One of two equal upright plates that join a wheel drive to the swivel above it. They stand with inner faces 144 mm apart. x is forward from the swivel axis, z up from the floor.
- Top plate: underside at z 420. Drive's mounting plate: z 238 to 248, between the two uprights. Cross plate between them: x −125 to −117, z 348 to 420.
- Pivots on the outer face, for 10 mm shoulder screws with M8 threads: (−50, 365) and (−50, 319) for a brush deck of 45 kg; (−120, 155) and (−120, 110) for a squeegee that can be pulled with 230 N.
- On the left plate only, a 25 mm boss is welded to the outer face at (−108, 311). The brush deck's lift actuator pushes on it with up to 3,000 N, 52 mm out from the middle of the plate's thickness.
- The drive's gear housing, 150 mm across about (0, 110), passes through this plane.
- Wheel load 2,200 N, pull up to 1,800 N at the floor.
- Mechanics must be able to look at the cables inside, near (−96, 386).
- Wet; 600 a year.

The plate has to reach from the top plate down past the drive to the squeegee's pivots. I cut it in one piece from 8 mm S235, so that all four pivots come from one laser program and keep their distances. It is then welded and powder-coated.

The thickness comes from the pivots: 8 mm gives an M8 thread one diameter of engagement. In its own plane the plate is hardly stressed, being 215 mm wide above the drive. Out of its plane, the actuator's boss bends the left plate with 3,000 N × 52 mm = 156 N m. Spread over the 100 mm of height between the drive's mounting plate and the cross plate, that makes about 146 MPa, against a yield point of 235 MPa. But it comes in through a boss of only 12.5 mm radius. In a plate that ran on all round, the stress at the boss's rim would be about 0.95 × 156,000 / (12.5 × 8²) = 185 MPa. Here only 4.5 mm of plate is left behind the boss, so the front of the rim takes up to twice that and can yield. The left plate therefore needs an 8 mm doubling plate under the boss, from x −125 to −75 and z 250 to 350, welded all round to the outer face, and the boss must be 8 mm shorter. That spreads the moment over the 100 mm.

Below z 238 only a leg is left, behind the gear housing. At axle height its front edge is at x −98, and the housing ends at −75, so 23 mm stay free. The leg is about 47 mm wide at the upper squeegee pivot and ends at z 92.

A 28 mm hole at (−96, 386) shows the cables, and two M5 threads above it take a cover. The outline has no handed feature, so one part serves both sides. Two 6 mm holes at (18, 404) and (44, 404) would hold nothing, as no neighbour is screwed on there, so the plate has none. The model below doesn't yet have the left plate's doubling plate or the shortened boss.

The part in CadQuery (millimetres):

```python
"""Carrier side, drawn lying flat: y here is the brief's z, and z here is the thickness."""

import cadquery as cq

CARRIER_T = 8
CARRIER_X = (-125, 90)
CARRIER_TOP = 420
CARRIER_FOOT = 238
DECK_PIVOTS, SQUEEGEE_PIVOTS = [(-50, 365), (-50, 319)], [(-120, 155), (-120, 110)]
PEEP_AT, PEEP_SCREWS = (-96, 386), [(-114, 409), (-78, 409)]  # covered hole for a look at the cables, and its cover's threads


def plate(points, thickness):
    """A plate with its outline through the points; a third number rounds that corner."""
    body = cq.Workplane("XY").polyline([p[:2] for p in points]).close().extrude(thickness)
    for p in points:
        if len(p) > 2:
            corner = cq.selectors.NearestToPointSelector((p[0], p[1], thickness / 2))
            body = body.edges("|Z").edges(corner).fillet(p[2])
    return body


back, front = CARRIER_X
side = (
    plate([(back, CARRIER_TOP), (front, CARRIER_TOP), (front, CARRIER_FOOT), (-84, CARRIER_FOOT, 15), (-100, 92, 15), (-140, 92, 15), (-140, 200, 20), (back, 250, 20)], CARRIER_T)
    .faces(">Z").workplane(origin=(0, 0, 0))
    .pushPoints([PEEP_AT]).circle(28 / 2)
    .pushPoints(PEEP_SCREWS).circle(5 / 2)
    .pushPoints(DECK_PIVOTS + SQUEEGEE_PIVOTS).circle(8 / 2)
    .cutThruAll()
)

result = side
```
